A long beam of folded 1.9 mm steel, 200 mm wide and 68.8 mm high outside, open on top between two 16 mm lips and with inner corners of 2 mm radius, has to be stiffened inside at three places; there are two beams, so 96 pieces a year. Most of these sit over a stop on which the beam comes to rest. The stop is a disc of 76 mm diameter on the beam's centre line, its middle 27 mm to one side of the piece's plane, and it pushes up with 1.5 kN at worst. Cables run lengthwise through the beam, 57 mm off centre at half height, in a rubber grommet made for a 44 mm hole in 1.9 mm sheet. The beam is carried on one side only, by a girder welded to its side next to the cables.

Without a wall above the stop, its push would dent the beam's thin floor. A cross wall takes it to the beam's side at the girder. In the piece's plane the disc is 53 mm wide, so 1.5 kN on 53 x 1.9 mm is 15 MPa where the push enters. On its way to that side it bends the wall: 1.5 kN x 98 mm is 147 N m, which on a section 64.8 mm high and 1.9 mm thick (1330 mm3) is 111 MPa. The disc's middle is 27 mm beside the wall, so the floor keeps part of the push; these sums put all of it on the wall. 1.9 mm S235, which yields at 235 MPa, is enough, though beside the hole only with a weld along the floor (below), and suits the grommet.

The plate is 196 x 64.8 mm, 0.1 mm smaller than the inside all round, so that it slides along the beam and can still be welded without filling gaps. Its corners have a 3 mm radius to clear the beam's 2 mm bends.

The 44 mm hole leaves 10 mm of sheet above and below. It starts 35 mm from the centre line, and the disc's push ends at 27 mm, so the sheet right over the disc stays whole. The hole is on the girder's side, so the whole push, 1.5 kN, still has to pass it. The bare strips of 10.4 x 1.9 mm wouldn't hold: 0.75 kN each, on a lever of about 11 mm, a quarter of the hole, is 241 MPa before the bending of the whole wall is added. So the plate must be welded to the floor all along its lower edge. Then 59 mm of floor, 15 thicknesses to each side, works with the lower strip and makes it 4.8 times as stiff as the upper one (847 against 178 mm4). The lower strip takes 1.24 kN, which on 81 mm3 is 168 MPa, and the upper one 0.26 kN, which is 84 MPa. The bending of the whole wall there, 1.5 kN x 57 mm, loads the two, 60 mm apart, with 1.43 kN lengthwise: 11 MPa more in the lower and 73 MPa in the upper. That makes 179 MPa below the hole, the highest stress in the plate, and leaves a margin of 1.3 to yield. Laser cutting gives the finished shape.

CAD program (FreeCAD, mm):

```python
"""Bulkhead."""

import FreeCAD as App
import Part
from FreeCAD import Vector

THIN = 1.21
SKIN = 1.9
BEAM_W = 200
BEAM_H = 70
BEAM_X = 255
BEAM_R = 2
BEAM_WALL_H = BEAM_H - THIN
BULKHEAD_SIZE = (BEAM_W - 2 * SKIN - 0.2, BEAM_WALL_H - 2 * SKIN - 0.2)
EXIT_D = 44
CORRIDOR = 198
size = BULKHEAD_SIZE
thickness = SKIN
radius = BEAM_R + 1
cuts = [([(CORRIDOR - BEAM_X, 0)], EXIT_D)]

part = Part.makeBox(*size, thickness, Vector(-size[0] / 2, -size[1] / 2, 0))
corners = [e for e in part.Edges if e.BoundBox.ZLength > thickness / 2]
part = part.makeFillet(radius, corners)
for places, diameter in cuts:
    for x, y in places:
        part = part.cut(Part.makeCylinder(diameter / 2, thickness + 2, Vector(x, y, -1)))

result = part
Part.show(result)
```
